This is the turning half of a direct-drive motor that steers a drone's cameras. Heights are from the back of the motor's base. Two 8 × 16 × 5 mm bearings fill 2.5 to 7.5 mm and 13 to 18 mm; their inner races are 10.6 mm across. A 0.5 mm wave washer and a 0.9 mm clip for a 7 mm groove go behind the rear one. Windings reach 20.2 mm. The magnet ring, 50 mm outside and 47.6 mm inside, ends at 22.5 mm and runs 0.3 mm from the stator. A 4 × 2 mm encoder magnet must sit on the axis at the back. The driven plate bolts on at 26 mm, by four M3 holes on a 20 mm circle and an 8 mm centring hole. Torque peaks at 0.5 N m, and 53 N may pull along the axis. Thirty a year.

A 0.3 mm air gap leaves no room for a shaft that sits crooked in its bell. I therefore make bell and shaft as one 6061-T6 turning. The shaft and the ring's spigot are cut in one chucking, so they share an axis.

- The 7.99 mm shaft slides into both bearings by hand. A 10.4 mm shoulder at 18 mm bears on the inner race alone.
- The clip's groove lies from 1.1 to 2.05 mm, where the washer preloads the bearings.
- The 47.5 mm spigot leaves 0.05 mm for glue round the ring. The underside, at 21 mm, clears the windings by 0.8 mm.
- The disc is 5 mm thick there, enough for four M3 threads right through.
- A 7.9 × 1.5 mm pilot on the face centres the driven plate.

A 4.1 mm pocket, 2 mm deep, takes the encoder magnet flush with the shaft's end. A 3.2 mm bore runs through the rest.

The model, in OpenSCAD:

```openscad
// Gimbal motor bell. The bell and its hollow shaft in one; the shaft's end takes the encoder's magnet.

$fn = 96;

M3 = 3;
LEAD_IN = 0.3;
SHAFT_PLAY = 0.01;
GLUE_PLAY = 0.1;
RING_WALL = 1.2;
DRIVE_D = 50;
DRIVE_L = 26;
DRIVE_BELL_CIRCLE = 20;
DRIVE_TUBE_TOP = 18;
DRIVE_BEARING = [8, 16, 5];  // bearing 688
DRIVE_RECESS = [27, 2.5];
DRIVE_BELL_Z = 22.5;
DRIVE_BOSS_Z = 21;
DRIVE_NOSE_D = 10.4;
JOURNAL_D = DRIVE_BEARING[0] - SHAFT_PLAY;
DRIVE_BORE = 3.2;
DRIVE_SHAFT_END = 0;
PILOT_D = 7.9;
PILOT_L = 1.5;
DRIVE_GROOVE = 7;  // groove for DIN 6799 7
DRIVE_CLIP_T = 0.9;
WAVE_T = 0.5;
MAGNET_D = 4;
MAGNET_H = 2;
eps = 0.01;

function spigot_r(diameter) = diameter / 2 - RING_WALL - GLUE_PLAY / 2;

DRIVE_CLIP_Z = DRIVE_RECESS[1] - WAVE_T - DRIVE_CLIP_T;
DRIVE_GROOVE_W = DRIVE_CLIP_T + 0.05;
DRIVE_BELL_FACE = [
    [PILOT_D / 2 - LEAD_IN, DRIVE_L + PILOT_L],
    [PILOT_D / 2, DRIVE_L + PILOT_L - LEAD_IN],
    [PILOT_D / 2, DRIVE_L],
    [DRIVE_D / 2 - 0.5, DRIVE_L],
    [DRIVE_D / 2, DRIVE_L - 0.5],
    [DRIVE_D / 2, DRIVE_BELL_Z]
];
DRIVE_BELL_SHAFT = [
    [spigot_r(DRIVE_D), DRIVE_BELL_Z],
    [spigot_r(DRIVE_D), DRIVE_BOSS_Z],
    [DRIVE_NOSE_D / 2, DRIVE_BOSS_Z],
    [DRIVE_NOSE_D / 2, DRIVE_TUBE_TOP],
    [JOURNAL_D / 2, DRIVE_TUBE_TOP],
    [JOURNAL_D / 2, DRIVE_SHAFT_END + LEAD_IN],
    [JOURNAL_D / 2 - LEAD_IN, DRIVE_SHAFT_END]
];

pocket = (MAGNET_D + GLUE_PLAY) / 2;

// A solid of revolution about z through [radius, z] points.
module turned(profile) {
    rotate_extrude()
        polygon(profile);
}

module blank() {
    turned(concat(DRIVE_BELL_FACE, DRIVE_BELL_SHAFT, [
        [pocket, DRIVE_SHAFT_END],
        [pocket, DRIVE_SHAFT_END + MAGNET_H],
        [DRIVE_BORE / 2, DRIVE_SHAFT_END + MAGNET_H],
        [DRIVE_BORE / 2, DRIVE_L + PILOT_L]
    ]));
}

module clip_groove() {
    translate([0, 0, DRIVE_CLIP_Z])
        linear_extrude(DRIVE_GROOVE_W)
            difference() {
                circle(JOURNAL_D);
                circle(d = DRIVE_GROOVE);
            }
}

difference() {
    blank();
    clip_groove();
    for (angle = [45, 135, 225, 315])
        rotate([0, 0, angle])
            translate([DRIVE_BELL_CIRCLE / 2, 0, DRIVE_TUBE_TOP])
                cylinder(d = M3, h = DRIVE_L - DRIVE_TUBE_TOP + eps);
}
```
